Top half of a 48.5 g toy quadcopter's body; it carries the motors. Datum: centre axis, heights from the floor.

- Motors: four upright cans, 7 x 16 mm, at x, y = ±29, top faces at 36.5. Each pulls up with 0.19 N and twists with 1 mN m. Blades sweep above 38.5, their 3.9 mm hubs above 37.4.
- Lower shell: meets at 28; four 1.4 x 6 screws from below at radius 29.3 on the diagonals, joint face at 25.2.
- Guard: bears at 28 round each motor; 1.4 x 6 screws at radius 47.8 on the diagonals, in locating cups 2.8 wide, 0.9 deep.
- Circuit board: top face at 29.8, locating holes of 1.6 at (-6.5, 13.6) and (6.5, -13.6).
- Tower: flange 32 across, 0.75 thick, underside at 33.75; 3 mm key at +x with a gate stub on the rim; 3.1 mm bosses pass down at (4.9, 13.5) and (-4.9, -13.5).
- Falls of 1.5 m; lightness matters.
- 200,000 a year.

The shell has to hold four motors true, weigh little and survive falls. I mould it in polypropylene with 0.75 mm walls. Everything inside points down, so the mould opens straight, without slides. The motor tubes widen downward outside, but inside each arm that would make an undercut of 0.04 mm over 3.4 mm for the core. There the tube's face leans the other way, from 4.46 mm off the motor's axis under the roof to 4.42 mm at 28, which leaves its wall 0.71 mm thick at 28, against 0.8 mm on the outside.

A plain bore would grip too hard or too loosely as can and bore vary. Each 9 mm tube therefore has six ribs, 0.7 mm wide and 0.2 mm tight on the diameter, which crush to fit. A lip with a 5.4 mm opening stops the can at 36.5 and takes the thrust.

Beside each tube an ear carries the guard's screw, with a 2.6 mm spigot that enters the guard's cup. Four bosses reach down to 25.2 for the lower shell's screws.

Two posts with 1.4 mm pegs locate the board and two plain posts support it. The tower's flange drops into a recess with 0.1 mm of room all round, on a ledge. The key's way runs 0.6 mm past the flange, as a pocket for the gate stub.

CAD program (build123d, mm):

```python
"""Upper shell."""

import math
from functools import cache
from build123d import *

WALL = 0.75
DRAFT = 0.7  # degrees
PLAY = 0.1
MOTOR_AT = 29  # rotor axes from the centre, in x and y
MOTOR_R = MOTOR_AT * math.sqrt(2)
DIAGONALS = (45, 135, 225, 315)
SCREW_D = 1.4
LONG_SCREW = 6
PILOT_D = 1.1
BOSS_D = 3
PEG_D = 1.4
SPIGOT_D, SPIGOT_L = 2.6, 0.8  # round the pilots of the guard's screws
SHELL_SCREW_R = 29.3
GUARD_SCREW_R, GUARD_SCREW_Z = 47.8, 25.2
BODY_X, BODY_Y = 23, 20.3  # half sizes
BODY_BOTTOM, SEAM, BODY_TOP = 23, 28, 34.5
ARM_ROOT_R, ARM_ROOT_W, ARM_TIP_W = 20, 8.6, 5.4
FLANK_BLEND, END_BLEND = 10, 2.5
TOP_ROUND = 2.2
SHOULDER = ((15, BODY_TOP), (21, 33.7), (28, 32.6), (46, 32.2))  # radius, height: the top falls toward the arms
SHELL_BOSS_Z = 25.2  # where the two shells' bosses meet
TUBE_D, TUBE_TOP, TUBE_LIP_D = 9, 37.3, 5.4
MOTOR_Z, MOTOR_BAND = 36.5, 2.9
CRUSH_RIBS, CRUSH, CRUSH_RIB_W, CRUSH_RELIEF = 6, 0.2, 0.7, 0.1  # seats grip by ribs: how many, how tight on the diameter, how wide, and the room between them
EAR_TOP = 32.6
CAP_R = 16
CAP_LEDGE_R = 14.2
CAP_KEY_W = 3
GATE_ROOM = 0.6  # the key's way runs out this far past the cap's rim, a pocket for the vestige of the tower's gate
CAN_D = 7
BOARD_T = 0.8
BOARD_Z = 29
BOARD_SCREWS = ((4.9, 13.5), (-4.9, -13.5))
BOARD_PEGS = ((-6.5, 13.6), (6.5, -13.6))
BOARD_RESTS, REST_D = ((18.8, -2.2), (-18.8, -2.2)), 1.8  # plain posts that support the board near its two ends
BOARD_TOP = BOARD_Z + BOARD_T


def lean(height, angle=DRAFT):
    """What a drafted wall loses over that height."""
    return height * math.tan(math.radians(angle))


def drafted(outline, z0, z1, angle=DRAFT):
    """The outline lies at z0 and narrows by the draft toward z1, upward or downward."""
    with BuildPart() as prism:
        extrude(outline.moved(Location((0, 0, z0))), abs(z1 - z0), dir=(0, 0, z1 - z0))
        draft([f for f in prism.faces() if abs(f.normal_at().Z) < 0.5], Plane.XY.offset(z0), math.copysign(angle, z1 - z0))
    return prism.part


def disc(d, x=0, y=0):
    with BuildSketch() as outline:
        with Locations((x, y)):
            Circle(d / 2)
    return outline.sketch


def patch(x0, x1, y0, y1):
    with BuildSketch() as outline:
        with Locations(((x0 + x1) / 2, (y0 + y1) / 2)):
            Rectangle(abs(x1 - x0), abs(y1 - y0))
    return outline.sketch


def slab(x0, x1, y0, y1, z0, z1):
    with BuildPart() as block:
        with Locations(((x0 + x1) / 2, (y0 + y1) / 2, (z0 + z1) / 2)):
            Box(abs(x1 - x0), abs(y1 - y0), abs(z1 - z0))
    return block.part


def rod(d, z0, z1, x=0, y=0):
    with BuildPart() as pin:
        with Locations((x, y, (z0 + z1) / 2)):
            Cylinder(d / 2, abs(z1 - z0))
    return pin.part


def turned(points, x=0, y=0):
    """A half section (r, z), revolved about the upright at x, y."""
    with BuildPart() as body:
        with BuildSketch(Plane.XZ):
            with BuildLine():
                Polyline(*points, close=True)
            make_face()
        revolve(axis=Axis.Z)
    return body.part.moved(Location((x, y, 0)))


def pilot(z0, z1, x=0, y=0, d=PILOT_D):
    """Pilot hole of a tapping screw that enters at z0: a lead-in, a straight band, then draft."""
    way = math.copysign(1, z1 - z0)
    band = z0 + 2 * SCREW_D * way
    return turned([(0, z0), (SCREW_D / 2, z0), (d / 2, z0 + 0.25 * way), (d / 2, band), (d / 2 - lean(abs(z1 - band)), z1), (0, z1)], x, y)


def spigot(z, x):
    """It hangs from the face at z."""
    return turned([(0, z), (SPIGOT_D / 2, z), (SPIGOT_D / 2, z - SPIGOT_L + 0.3), (SPIGOT_D / 2 - 0.3, z - SPIGOT_L), (0, z - SPIGOT_L)], x)


def around(part, angles):
    return [part.rotate(Axis.Z, a) for a in angles]


def ribbed_seat(d, z0, z1, band, x=0, y=0):
    """A drafted bore for a round part that enters at z0; ribs with a lead-in grip it, and are straight over the band at the far end."""
    way, grip, free = math.copysign(1, z1 - z0), (d - CRUSH) / 2, d / 2 + CRUSH_RELIEF
    mouth, entry = free + lean(abs(z1 - z0)), grip + lean(abs(z1 - z0) - 0.5 - band)
    with BuildPart() as seat:
        add(turned([(0, z0), (mouth, z0), (free, z1), (0, z1)]))
        add(around(drafted(patch(grip - 0.4, d, -CRUSH_RIB_W / 2, CRUSH_RIB_W / 2), z1, z0), [(k + 0.5) * 360 / CRUSH_RIBS for k in range(CRUSH_RIBS)]), mode=Mode.SUBTRACT)
        add(turned([(0, z0), (mouth - 0.05, z0), (entry, z0 + 0.5 * way), (grip, z1 - band * way), (grip, z1), (0, z1)]))
    return seat.part.moved(Location((x, y, 0)))


def body_outline(inset=0):
    with BuildSketch() as outline:
        with PolarLocations(0, 4, 45):
            Polygon((ARM_ROOT_R, inset - ARM_ROOT_W / 2), (MOTOR_R, inset - ARM_TIP_W / 2), (MOTOR_R, ARM_TIP_W / 2 - inset), (ARM_ROOT_R, ARM_ROOT_W / 2 - inset), align=None)
        Rectangle(2 * (BODY_X - inset), 2 * (BODY_Y - inset))
        fillet([v for v in outline.vertices() if abs(abs(v.Y) - BODY_Y + inset) < 1e-6], FLANK_BLEND + inset)
        fillet([v for v in outline.vertices() if abs(abs(v.X) - BODY_X + inset) < 1e-6], END_BLEND + inset)
    return outline.sketch


@cache
def upper_body(inset=0):
    """The body above the seam; with an inset, the room in it."""
    top = [(r, z - inset) for r, z in SHOULDER]
    with BuildPart() as body:
        with BuildSketch(Plane.XZ):
            with BuildLine():
                Spline(*top, tangents=((1, 0), (1, 0)))
                Polyline(top[-1], (top[-1][0], BODY_BOTTOM), (0, BODY_BOTTOM), (0, top[0][1]), top[0])
            make_face()
        revolve(axis=Axis.Z)
        add(drafted(body_outline(inset), SEAM, BODY_TOP + 1), mode=Mode.INTERSECT)
        rim = lambda e: all(v.Z > SEAM + 1 and math.hypot(v.X, v.Y) > CAP_R for v in e.vertices()) and math.hypot(e.center().X, e.center().Y) < MOTOR_R - 1
        fillet([e for e in body.edges() if rim(e)], TOP_ROUND - inset)
    return body.part


@cache
def make_upper_shell():
    ceiling, way_end, way_half = BODY_TOP - WALL, CAP_R + GATE_ROOM, CAP_KEY_W / 2 + PLAY
    with BuildPart() as shell:
        add(upper_body())
        # motor tubes, each with an ear for the guard's screw
        with BuildPart(mode=Mode.PRIVATE) as tube:
            add(drafted(disc(TUBE_D, MOTOR_R), SEAM, TUBE_TOP))
            fillet(tube.edges().sort_by(Axis.Z)[-1], 0.6)
            add(drafted(disc(BOSS_D + 0.2, GUARD_SCREW_R), SEAM, EAR_TOP))
            add(drafted(patch(MOTOR_R, GUARD_SCREW_R, -0.6, 0.6), SEAM, EAR_TOP))
            add(spigot(SEAM, GUARD_SCREW_R))
        add(around(tube.part, DIAGONALS))
        # the room is cut after the tubes: inside the arms their faces narrow downward, so that the core draws
        core_faces = around(drafted(disc(TUBE_D - 0.05, MOTOR_R), EAR_TOP, SEAM), DIAGONALS)
        add(upper_body(WALL) - core_faces, mode=Mode.SUBTRACT)
        add(around(ribbed_seat(CAN_D, SEAM, MOTOR_Z, MOTOR_BAND, MOTOR_R), DIAGONALS), mode=Mode.SUBTRACT)
        add(around(drafted(disc(TUBE_LIP_D, MOTOR_R), MOTOR_Z, TUBE_TOP), DIAGONALS), mode=Mode.SUBTRACT)
        add(around(pilot(SEAM - SPIGOT_L, GUARD_SCREW_Z + LONG_SCREW + 0.6, GUARD_SCREW_R), DIAGONALS), mode=Mode.SUBTRACT)
        # bosses for the lower shell
        add(around(drafted(disc(BOSS_D + 0.2, SHELL_SCREW_R), SHOULDER[2][1] - 0.65, SHELL_BOSS_Z), DIAGONALS))
        add(around(pilot(SHELL_BOSS_Z, SHOULDER[2][1] - 1.2, SHELL_SCREW_R), DIAGONALS), mode=Mode.SUBTRACT)
        # rebate for the tower's cap, with ways for its key and its two bosses, and the board's posts under it
        add(rod(2 * (CAP_R + WALL + PLAY), ceiling - WALL, ceiling + 0.3))
        add(slab(CAP_R, way_end + WALL, -way_half - WALL, way_half + WALL, ceiling - WALL, ceiling + 0.3))
        add([drafted(disc(BOSS_D + 0.1, x, y), ceiling, BOARD_TOP) for x, y in BOARD_PEGS])
        add([drafted(disc(REST_D, x, y), ceiling - 0.1, BOARD_TOP) for x, y in BOARD_RESTS])
        posts = [rod(BOSS_D + 0.1, ceiling - WALL, ceiling, x, y) for x, y in BOARD_PEGS]
        add(rod(2 * CAP_LEDGE_R, ceiling - WALL, ceiling) - posts, mode=Mode.SUBTRACT)
        add(rod(2 * (CAP_R + PLAY), ceiling, BODY_TOP), mode=Mode.SUBTRACT)
        add(slab(0, way_end, -way_half, way_half, ceiling - WALL, BODY_TOP), mode=Mode.SUBTRACT)
        add([rod(BOSS_D + 0.1 + 3 * PLAY, ceiling - WALL, ceiling, x, y) for x, y in BOARD_SCREWS], mode=Mode.SUBTRACT)
        tip = BOARD_Z - 0.6
        add([turned([(0, BOARD_TOP), (PEG_D / 2, BOARD_TOP), (PEG_D / 2, tip + 0.3), (PEG_D / 2 - 0.3, tip), (0, tip)], x, y) for x, y in BOARD_PEGS])
    return shell.part


result = make_upper_shell()
```
